A swinging part that sends a Go stone left or right off a narrow deck.

- Datum: its vertical axis at deck level; "ahead" is the deck's centre line, mm.
- The stone, 18.5 across, 5.3 thick and 1.6 g, is pushed in from ahead and stops with its centre about 46 from the axis. It may arrive a millimetre off line.
- The pusher's round end, radius 4.3, stops with its centre 59.2 ahead and 3.4 to the right, at the same height as this part. It leaves before the swing.
- The swing is 50° each way. The deck is 26 wide, and the stone must fall off its side.
- Drive: a servo horn with a hub 7.0 across, its blade's underside 4.9 above the deck, and a 2.1 hole in the blade 11 from the axis.
- Screw heads 0.6 high lie under its path, 19.3 ahead and 8.6 behind.
- If a stone jams, the servo stalls at 0.18 N m; nothing may break.
- 300 a year.

A stone that arrives from ahead and leaves sideways wants two prongs with an open mouth. I cut them from 3 mm acrylic by laser; under the horn the sheet clears the deck by 1.9 mm and the screw heads by 1.3 mm.

The seat is round, 10.5 in radius and centred 45 from the axis, so the stone has 1.25 mm of play on each side. Behind it, shoulders 6.5 off the centre line meet the stone at about 45°: they stop it without wedging it. The prongs end in 1.7 mm rounds and stay 6 mm from the pusher.

The stone's centre leaves the deck at asin(13/45) = 17°, well inside the 50° swing.

In a jam the tip of a prong sees 0.18 / 0.051 = 3.5 N. Nine millimetres back the prong is 2.85 wide, so the stress is 3.5 x 9 / (3 x 2.85² / 6) = 7.8 MPa, which acrylic bears easily. A 7.2 bore centres the fork on the hub, and a tapped M2 hole takes the driving screw.

The model, in build123d:

```python
"""Sorting fork. The origin lies on its axis at the fork's underside, 1.9 above the deck; +X points ahead."""

import math
from build123d import *

SHEET = 3.0
M2 = 2.0
HORN_SCREW_R = 11.0
ARM_HUB_R, ARM_BORE, ARM_EDGE_R = 8.3, 7.2, 1.0
PRONG_TIP, PRONG_R = (51.0, 12.2), 1.7
SEAT_X, SEAT_R = 45.0, PRONG_TIP[1] - PRONG_R  # a round seat between the prongs, 2.5 wider than a stone
SHOULDER_Y = 6.5  # the shoulders meet a stone at 45 degrees: they stop it and cannot wedge it
FORK_THROAT = (23.5, 4.0)


def near(sketch, *points):
    """The sketch's corners at these points."""
    return [v for v in sketch.vertices() if any(math.dist((v.X, v.Y), p) < 0.01 for p in points)]


def fork_blank():
    flank = math.atan2(PRONG_TIP[1], PRONG_TIP[0]) + math.acos((ARM_HUB_R - PRONG_R) / math.hypot(*PRONG_TIP))
    root = (ARM_HUB_R * math.cos(flank), ARM_HUB_R * math.sin(flank))
    outside = (PRONG_TIP[0] + PRONG_R * math.cos(flank), PRONG_TIP[1] + PRONG_R * math.sin(flank))
    inside, shoulder = (PRONG_TIP[0], SEAT_R), (SEAT_X - math.sqrt(SEAT_R ** 2 - SHOULDER_Y ** 2), SHOULDER_Y)
    with BuildSketch() as blank:
        with BuildLine():
            RadiusArc((-ARM_HUB_R, 0), root, ARM_HUB_R)
            Line(root, outside)
            ThreePointArc(outside, (PRONG_TIP[0] + PRONG_R, PRONG_TIP[1]), inside)
            Line(inside, (SEAT_X, SEAT_R))
            RadiusArc((SEAT_X, SEAT_R), shoulder, -SEAT_R)
            Polyline(shoulder, FORK_THROAT, (FORK_THROAT[0], 0))
            mirror(about=Plane.XZ)
        make_face()
        fillet(near(blank, *[(x, side * y) for x, y in (FORK_THROAT, shoulder) for side in (-1, 1)]), ARM_EDGE_R)
        Circle(ARM_BORE / 2, mode=Mode.SUBTRACT)
    return blank.sketch


blank = fork_blank()

with BuildPart() as part:
    extrude(blank, SHEET, dir=(0, 0, 1))
    with Locations((HORN_SCREW_R, 0, SHEET)):
        Hole(M2 / 2)

result = part.part
```
